Ten electric thrusters move a deep-sea vehicle, and each needs a screw that pushes both ways.

- Motor: 16 N m at 1,500 rpm, 30 N m at peak; about 0.9 kN of thrust wanted.
- It runs in a round duct, 308 mm inside and 140 mm long.
- Shaft, measured from its shoulder toward the motor: 15.96 mm across, with a 0.5 mm chamfer at the shoulder; a 5 × 40 mm cross pin at 34 mm; the motor's nose begins at 42 mm.
- Outward from the shoulder: an M10 thread, 22 mm long with its chamfer, for a lock nut 12 mm high.
- Shaft, pin and nut are of stainless steel.
- It must come off with one nut.
- Salt water, with grit near the sea bed.
- Ten a year.

Twisted blades on a hub, ten times over, suit investment casting: it gives their shape without long milling. A356 casts well, and anodising protects it from the sea while the film is whole. Grit wears it off, and nut, shoulder and pin rub it through; there the stainless steel speeds the aluminium's corrosion. So bore, slot and both faces of the web get a barrier paste made for aluminium on stainless steel, the screw is rinsed and looked over after each dive, and a pitted one is replaced.

Three blades have a pitch of 150 mm. Their sections are nearly ellipses, the same at both edges, so the screw works alike in either direction. They thin from about 9 mm at the root to 3 mm at the tip, and run into the hub with 2 mm fillets. Plain ellipses would end too sharp: their radius is only 1.5² / 25 = 0.09 mm at the tip, which won't fill in the mould, holds no sound anodising and can cut a hand. So each section is an ellipse 1 mm shorter and 1 mm thinner, grown by 0.5 mm all round. That keeps the blade's chord and thickness, and gives both edges a radius of 0.5 + 1² / 24.5 = 0.54 mm at the tip and over 1 mm at the root. The tips clear the duct by about 6 mm.

The hub is 60 mm across and 44 mm long, and the metal is fed through it. A 6 mm web is clamped by the nut on the shaft's shoulder. On the motor side a slot 5.3 mm wide drops over the cross pin and takes the torque, so the nut only holds. The hub ends 4 mm short of the motor's nose.

CAD program (CadQuery, mm):

```python
"""Propeller. z runs toward the motor from the hub's face under the nut; the shaft's shoulder lies at z = 6."""

import math
import cadquery as cq

CLEARANCE = {3: 3.4, 6: 6.6, 8: 9, 10: 11, 12: 13.5, 16: 17.5, 20: 22}  # ISO 273 medium
PROP_HUB = (30, 44)
PROP_PITCH = 150
DRIVE_PIN = (5, 40)
PROP_WEB, PROP_SEAT, PROP_THREAD = 6, 16, (10, 18.5)  # the nut clamps the hub's web on the shaft's shoulder
BLADE = [(24, 44, 9), (60, 66, 7), (100, 84, 5), (130, 78, 4), (146, 50, 3)]  # radius, chord, thickness
EDGE_R = 0.5  # the blades' edges are at least about so round, to be cast, anodised and handled


def blade_angle(radius):
    return math.degrees(math.atan(PROP_PITCH / (2 * math.pi * radius)))


def blade_edge(chord, thick, side):
    """Half of a blade's section, round one edge: a smaller ellipse, grown by the edge's radius."""
    a, b = chord / 2 - EDGE_R, thick / 2 - EDGE_R
    points = []
    for k in range(-8, 9):
        t = math.pi / 2 * k * abs(k) / 64  # the points lie closer together at the edge
        u, v = b * math.cos(t), a * math.sin(t)
        grow = EDGE_R / math.hypot(u, v)
        points.append((side * (a * math.cos(t) + u * grow), side * (b * math.sin(t) + v * grow)))
    return points


radius, long = PROP_HUB

sections = []
for r, chord, thick in BLADE:
    section = cq.Workplane("YZ", origin=(r, 0, long / 2)).transformed(rotate=(0, 0, blade_angle(r)))
    for side in (1, -1):  # leading and trailing
        section = section.spline(blade_edge(chord, thick, side), tangents=[(side, 0), (-side, 0)])
    face = cq.Face.makeFromWires(section.wire().val())
    sections.append(face.clean().outerWire())  # one smooth closed edge round the section
blade = cq.Solid.makeLoft(sections).clean()
blades = cq.Workplane("XY").polarArray(0, 90, 360, 3).eachpoint(lambda loc: blade.moved(loc))

# takes the drive pin
slot = (
    cq.Workplane("XY", origin=(0, 0, long))
    .box(DRIVE_PIN[1] + 2, DRIVE_PIN[0] + 0.3, 3 * DRIVE_PIN[0] - 1)
    .edges()
    .fillet(0.8)
)


def at_root(edge):
    middle = edge.positionAt(0.5)
    return edge.geomType() == "BSPLINE" and abs(math.hypot(middle.x, middle.y) - radius) < 0.01


propeller = (
    cq.Workplane("XY")
    .circle(radius)
    .extrude(long)
    .faces("<Z")
    .edges()
    .chamfer(4)
    .union(blades)
    .edges()
    .filter(at_root)
    .fillet(2)  # the blades' roots
)

bore = PROP_SEAT / 2 + 0.15
seat = (
    cq.Workplane("XY", origin=(0, 0, PROP_WEB))
    .circle(bore)
    .extrude(long - PROP_WEB)
    .faces("<Z")
    .edges()
    .fillet(0.6)
)
thread_hole = cq.Workplane("XY").circle(CLEARANCE[PROP_THREAD[0]] / 2).extrude(long)

result = propeller.cut(seat).cut(thread_hole).cut(slot)
```
